A liquid-cooled welding torch has two plug-in joints. Each passes shielding gas at 0.2 bar and cooling water at 3 bar, and the water must never reach the gas. Design the seal between the end faces.

It lies on the floor of a round socket, 26 mm wide. The plug's flat end stops 0.8 mm above that floor, when metal faces further out meet. From the socket's centre:

- gas and the wire's liner pass through a 7 mm bore in the middle
- water passes two 3 mm holes, 6.9 mm to the left and right
- a 4 mm index pin stands 9 mm above the centre and reaches into the plug

The water is warm when it returns. Each torch takes two seals, so 600 a year, plus spares for the customer.

One flat disc can seal all three ways, because the gap is fixed at 0.8 mm whatever the fitter's strength. I take 1 mm EPDM, squeezed by a fifth; this rubber stands warm water well. A laser cuts it from sheet. Common sheet can be 0.2 mm too thin, which would leave no squeeze at all and let water into the gas. So the sheet is ordered at 1 ± 0.1 mm and measured before cutting; the squeeze then stays between 11 and 27%.

The disc is 23 mm across in a 26 mm socket, so the squeezed rubber has 1.5 mm all round to spread into. The central hole is 7 mm and the water holes 3 mm, matching the metal. Between gas and water remains a land of 6.9 − 1.5 − 3.5 = 1.9 mm, the narrowest place.

For the index pin I cut a slot, 4.2 mm wide and open to the rim. A closed hole would leave only half a millimetre of rubber outside the pin, which would tear. The slot also turns the seal to its right position.

The part in CadQuery (millimetres):

```python
"""Coupling seal."""

import math
import cadquery as cq


def polar(radius, degrees):
    return radius * math.cos(math.radians(degrees)), radius * math.sin(math.radians(degrees))


def bolt_circle(d, count, start=0):
    return [polar(d / 2, start + k * 360 / count) for k in range(count)]


GASKET = 1
GAS_BORE = 7
COOLANT_D = 3
COOLANT_WAYS = bolt_circle(13.8, 2)
INDEX_PIN = [(0, 9)]
SEAL_D = 23


def coupling_seal_blank():
    notch = (
        cq.Workplane("XY")
        .center(0, INDEX_PIN[0][1] - 2.1 + SEAL_D / 2)
        .rect(4.2, SEAL_D)
        .extrude(GASKET)
    )
    return (
        cq.Workplane("XY")
        .circle(SEAL_D / 2)
        .circle(GAS_BORE / 2)
        .pushPoints(COOLANT_WAYS)
        .circle(COOLANT_D / 2)
        .extrude(GASKET)
        .cut(notch)
    )


result = coupling_seal_blank()
```
